A toy robot's right eye should wobble as it walks and stay where a child bends it. The support starts under a 2.3 mm screw with a 4.4 mm head on the back of an upright plate, and ends under a like screw on the eye, which weighs 1.3 g and is 24 mm across. From the first screw, the eye's screw lies about 29 mm forward, 19 mm outward and 27 mm up, with the eye facing forward and 17 degrees inward; in between stands a 66 mm drink can, its axis 45 mm forward and 18 mm inward, its top 9.5 mm up. 100,000 are needed a year, for indoor use.

Bending by hand without springing back asks for soft wire, so this is galvanised low-carbon steel, 0.6 mm thick. At a reach of about 35 mm the eye's weight gives 0.013 x 35 = 0.45 N mm, or 21 MPa. It holds its pose, yet fingers bend it easily.

The wobble comes from a coil of six turns, 4.4 mm across and 16 mm high, which puts about 70 mm of wire into a short post.

To get round the can, the wire first runs 7 mm outward, turns forward on a 10 mm radius and goes on for 15 mm before the coil rises. Three small bends above the coil turn the eye to the front.

Each end is a 300 degree loop with a 2.4 mm opening. It fits the 2.3 mm screw and, at 3.6 mm outside, lies wholly under the head. A wire-forming machine makes loops, bends and coil in one run.

The model, in CadQuery:

```python
"""Right eye wire. The origin is the centre of the first screw's loop; x points outward, y up and z back."""

import cadquery as cq

WIRE_D, LOOP_R, LOOP_ANGLE, COIL_R, COIL_PITCH, KINK_R, NECK_R = 0.6, 1.5, 300, 1.9, 2.7, 1.5, 10
LOOP = ("BEND", LOOP_ANGLE, LOOP_R)
LOOP_START = cq.Location((0, 0, 0), (0, 0, -LOOP_ANGLE)) * cq.Location((0, -LOOP_R, 0))
RIGHT_WIRE = [LOOP, ("FEED", 7), ("TURN", -90), ("BEND", 90, NECK_R), ("FEED", 15), ("BEND", 2170, COIL_R, COIL_PITCH),
              ("TURN", 90), ("BEND", 118, KINK_R), ("FEED", 4), ("TURN", 178), ("BEND", 87, KINK_R), ("FEED", 3),
              ("TURN", -162), ("BEND", 60, KINK_R), ("FEED", 2.5), ("TURN", 90), LOOP]

# The frame at the end of the wire: x along it, y to the side that it bends to.
frame = LOOP_START
wire = None
for word, size, *arc in RIGHT_WIRE:
    if word == "TURN":
        frame = frame * cq.Location((0, 0, 0), (size, 0, 0))
        continue

    section = cq.Workplane("YZ").circle(WIRE_D / 2)
    if word == "FEED":
        piece = section.extrude(size)
        step = cq.Location((size, 0, 0))
    else:
        radius, pitch = (*arc, 0)[:2]
        rise = pitch * size / 360
        if pitch:
            helix = cq.Wire.makeHelix(pitch, rise, radius)
            path = helix.moved(cq.Location((0, radius, 0), (0, 0, -90)))
            piece = section.sweep(path, isFrenet=True)
        else:
            piece = section.revolve(size, (radius, 0, 0), (radius, 1, 0))
        step = cq.Location((0, radius, rise), (0, 0, size)) * cq.Location((0, -radius, 0))

    piece = cq.Workplane(obj=piece.val().moved(frame))
    wire = piece if wire is None else wire.union(piece, clean=False)
    frame = frame * step

result = wire
```
